Two pumping lines of an etch chamber meet behind a valve and leave by one pipe. The junction piece is to be designed, for 200 machines a year.

Datum: the face of the junction piece's own KF40 flange (55 mm outside, 41.2 mm recess), with z along its axis, away from the valve.

| Neighbour | Interface |
|---|---|
| Valve outlet | KF40 flange of the same size; the centring ring between the two keeps its face 3.9 mm off, at z = -3.9 |
| Hose flange | weld-on KF25, socket 25.5 mm wide and 6 mm deep; the socket's floor is at z = 109 |
| Outgoing pipe | 25.4 mm outside, 1.7 mm wall; it meets the axis squarely at z = 36, and its end stands 9 mm from the axis |

The inside is under vacuum with warm fluorinated gas, and the outside at 1 bar. Both pipe joints are permanent and leak-tight. The clear bore should be at least 20 mm.

Warm fluorinated gas and permanent joints point to welded 316L. Turning flange and tube from one bar saves a weld at the KF40 end. The bore is 22 mm; where the side pipe's end reaches into it, 20 mm stay clear.

The side pipe decides the outside. It needs a socket of 25.5 mm, with metal all round the pipe's end. On a 32 mm tube, the surface at the socket's widest point lies 9.7 mm from the axis, just beyond the pipe's end at 9 mm. On a 25.4 mm tube the socket would break out at the sides. So the lower tube is 32 mm across up to z = 66.

It then tapers to 25.4 mm by z = 70 and ends at z = 109, where it bottoms in the hose flange's socket. The side socket is milled after turning, with a 21 mm hole through to the bore.

CAD program (FreeCAD, mm):

```python
"""Foreline spool."""

import FreeCAD as App
import Part
from FreeCAD import Vector
from math import radians, tan

X = Vector(1, 0, 0)
Z = Vector(0, 0, 1)
O = Vector(0, 0, 0)
KF = {25: (40, 26.2, 25.4), 40: (55, 41.2, 38.1)}  # flange, recess and tube
KF_BORE = 22
WELD_SOCKET = 6
SPOOL_L = 115
SPOOL_NECK = 66
SPOOL_BRANCH = 36
SPOOL_SEAT = 9


def turned(profile):
    """A profile of (r, z) revolved about z."""
    points = [Vector(r, 0, z) for r, z in profile]
    section = Part.Face(Part.makePolygon(points + points[:1]))
    return section.revolve(O, Z, 360)


def tube_seat(size):
    return round(KF[size][2] + 0.1, 1)


def make_foreline_spool():
    bore, tube, end = KF_BORE / 2, KF[25][2] / 2, SPOOL_L - WELD_SOCKET
    outside, recess = KF[40][0] / 2, KF[40][1] / 2
    r = 16
    spool = turned([
        (bore, 2.5),
        (recess, 2.5),
        (recess, 0),
        (outside, 0),
        (outside, 3),
        (r, 3 + (outside - r) * tan(radians(15))),
        (r, SPOOL_NECK),
        (tube, SPOOL_NECK + 4),
        (tube, end),
        (bore, end),
        (bore, SPOOL_NECK),
    ])
    spool = spool.cut(Part.makeCylinder((KF_BORE - 1) / 2, 16, Vector(0, 0, SPOOL_BRANCH), X))
    spool = spool.cut(Part.makeCylinder(tube_seat(25) / 2, 10, Vector(SPOOL_SEAT, 0, SPOOL_BRANCH), X))
    return spool


result = make_foreline_spool()
Part.show(result)
```
